A hand-turned plastic nut clamps a faucet leg under the deck, and this part gives it a durable thread on the leg's 1/2-14 NPSM shank. It must pass 4 N m and a pull of 980 N into the plastic, which surrounds it. Heights are from the nut's washer face. The plastic runs from -3.5 mm, where the hose's share of the thread begins, up to a 35.5 mm boss at +1.2 mm, and the washers press on the face outside 36 mm. Under the thinnest deck the leg's foot, the hub of the escutcheon round its shank, comes down to +2.5 mm, and about 0.3 mm lower when the nut is tight. The shank enters from above and is found by feel. Conditions are damp. 6,000 a year.

Free-cutting C360 brass, turned, knurled and threaded on the bar, gives a clean thread that damp won't rust. It needs no plating out of sight.

Length is what is scarce. The bush fills the space from -3.5 to +2 mm and stays 0.5 mm clear of the foot, or about 0.2 mm when the nut is tight. Those 5.5 mm are three pitches, but about 2.4 full turns once the lead-in is taken off. Over some 137 mm² of thread, 980 N is 7 MPa, so that is enough.

The shank pulls the bush upward, so the collar sits at the bottom, under the plastic. It is 32 mm across and 1.5 mm high. Outside the 24 mm sleeve it bears on 352 mm², or 2.8 MPa at full load, and brings the force out to within 2 mm of the washers. Its knurled edge stops the bush turning. A small chamfer at the top, 21.3 mm wide, helps the shank to find the thread.

The part in FreeCAD (millimetres):

```python
"""Bush. z = 0 is the nut's washer face, and +z is up."""

import FreeCAD as App
import Part
from FreeCAD import Vector

INLET_D = 20.9
BUSH_D, BUSH_RISE, BUSH_MOUTH_D = 24, 2, 21.3  # it stays 0.5 clear of the escutcheon's hub on the thinnest deck
KNURL_D, KNURL_H = 32, 1.5  # a knurled collar takes the torque, and carries the clamping load out toward the washers
DISH_T = 3.5

bore, mouth, sleeve, knurl = INLET_D / 2, BUSH_MOUTH_D / 2, BUSH_D / 2, KNURL_D / 2
points = [(bore, -DISH_T), (knurl, -DISH_T), (knurl, KNURL_H - DISH_T), (sleeve, KNURL_H - DISH_T),
          (sleeve, BUSH_RISE), (mouth, BUSH_RISE), (bore, BUSH_RISE - (mouth - bore))]
profile = Part.makePolygon([Vector(x, 0, z) for x, z in points + points[:1]])
bush = Part.Face(profile).revolve(Vector(0, 0, 0), Vector(0, 0, 1), 360)

result = bush
Part.show(result)
```
